Closes the inboard side of a wheel bearing's housing, where the shaft passes out to a gearbox. Heights are in mm from the housing's outer face, positive toward the gearbox.

- Housing bore 160; six M8 threads on a 180 circle.
- The bearing's outer ring ends at −7. The part must keep it from moving outward, against a side thrust of up to 8 kN when the cart turns.
- A lock nut of 120 diameter turns with the shaft and reaches +9.
- The shaft is 80 in diameter from +13 to +40. A lip seal 80 x 100 x 10 runs on it.
- The gearbox's case begins at +45.
- Fresh grease is fed in here through an M10 x 1 nipple, which needs 12 mm of height.
- Floor dust and wash water. 60 a year.

Everything here is round and on one axis, so I turn it in S355 from a ring and then drill it.

A 159.9 mm spigot centres it in the bore and stops 0.1 mm short of the bearing ring. The flange therefore seats on the housing, and the ring has almost no play. The flange is 200 mm across and 8 thick; its six screws share the 8 kN, 1.3 kN each.

Inside, a 130 mm chamber clears the lock nut by 5 mm all round and holds grease. Beyond it a 3 mm lip with an 86 mm bore backs the seal in its 100 mm seat.

The dome ends at +27, which leaves 18 mm to the gearbox, enough for a low angled nipple. Its hole is 58 mm off the axis, between the seal's seat and the dome's edge, and opens into the chamber.

CAD program (build123d, mm):

```python
"""Seal cover. The housing's outer face lies on z = 200, and +z points toward the gearbox."""

import math
from build123d import *

BEARING_OD = 160
BEARING_W = 40
BEARING_S = 153
COVER_SEAL = (80, 100, 10)
HOUSING_OUT = 200
COVER_BOLTS = (90, 6, 30)
COVER_D = 200
COVER_T = 8
COVER_DOME = 146
COVER_ROOM = 130
COVER_END = 227
CLEAR = {3: 3.4, 4: 4.5, 5: 5.5, 6: 6.6, 8: 9, 10: 11, 12: 13.5, 16: 17.5, 20: 22}
CUT = Mode.SUBTRACT


def outline(*corners, plane=Plane.XY):
    """A sketch through corners; a third number rounds that corner."""
    with BuildSketch(plane) as shape:
        with BuildLine():
            Polyline(*[corner[:2] for corner in corners], close=True)
        make_face()
        for u, v, radius in (corner for corner in corners if len(corner) == 3):
            fillet(shape.vertices().sort_by_distance((u, v, 0))[0], radius)
    return shape.sketch


def contour(start, *steps, inside=False, edge=1):
    """A turned contour (radius, z) through steps of (diameter, end), with its outstanding edges chamfered."""
    way, points = -1 if inside else 1, []
    for k, (d, end) in enumerate(steps):
        before, after = (min(edge, way * (d - steps[n][0]) / 4) if 0 <= n < len(steps) else edge for n in (k - 1, k + 1))
        points += [(d / 2 - way * before, start), (d / 2, start + before)] if before > 0 else [(d / 2, start)]
        points += [(d / 2, end - after), (d / 2 - way * after, end)] if after > 0 else [(d / 2, end)]
        start = end
    return points


def turned(outer, inner=None):
    """Revolves what lies between two contours."""
    revolve(outline(*outer, *reversed(inner or [(0, outer[0][1]), (0, outer[-1][1])]), plane=Plane.XZ), Axis.Z)


def rod(d, start, end, *at, plane=Plane.XY, mode=Mode.ADD):
    """Round bosses or holes square to a plane."""
    with Locations(*[plane.location * Pos(u, v, (start + end) / 2) for u, v in at or [(0, 0)]]):
        Cylinder(d / 2, abs(end - start), mode=mode)


def circle_of(radius, count, first=0, arc=360):
    return [(radius * math.cos(a), radius * math.sin(a)) for a in (math.radians(first + k * arc / count) for k in range(count))]


LOCK_NUT_S = -BEARING_S - BEARING_W
SEAL_COVER = (contour(-LOCK_NUT_S + 0.1, (BEARING_OD - 0.1, HOUSING_OUT), (COVER_D, HOUSING_OUT + COVER_T), (COVER_DOME, COVER_END)),
              contour(-LOCK_NUT_S + 0.1, (146, HOUSING_OUT), (COVER_ROOM, COVER_END - 13), (COVER_SEAL[0] + 6, COVER_END - COVER_SEAL[2]), (COVER_SEAL[1], COVER_END), inside=True))
DOME_NIPPLE_R = 58

with BuildPart() as cover:
    turned(*SEAL_COVER)
    rod(CLEAR[8], HOUSING_OUT, HOUSING_OUT + COVER_T, *circle_of(*COVER_BOLTS), mode=CUT)
    rod(10, HOUSING_OUT, COVER_END, (0, -DOME_NIPPLE_R), mode=CUT)

result = cover.part
```
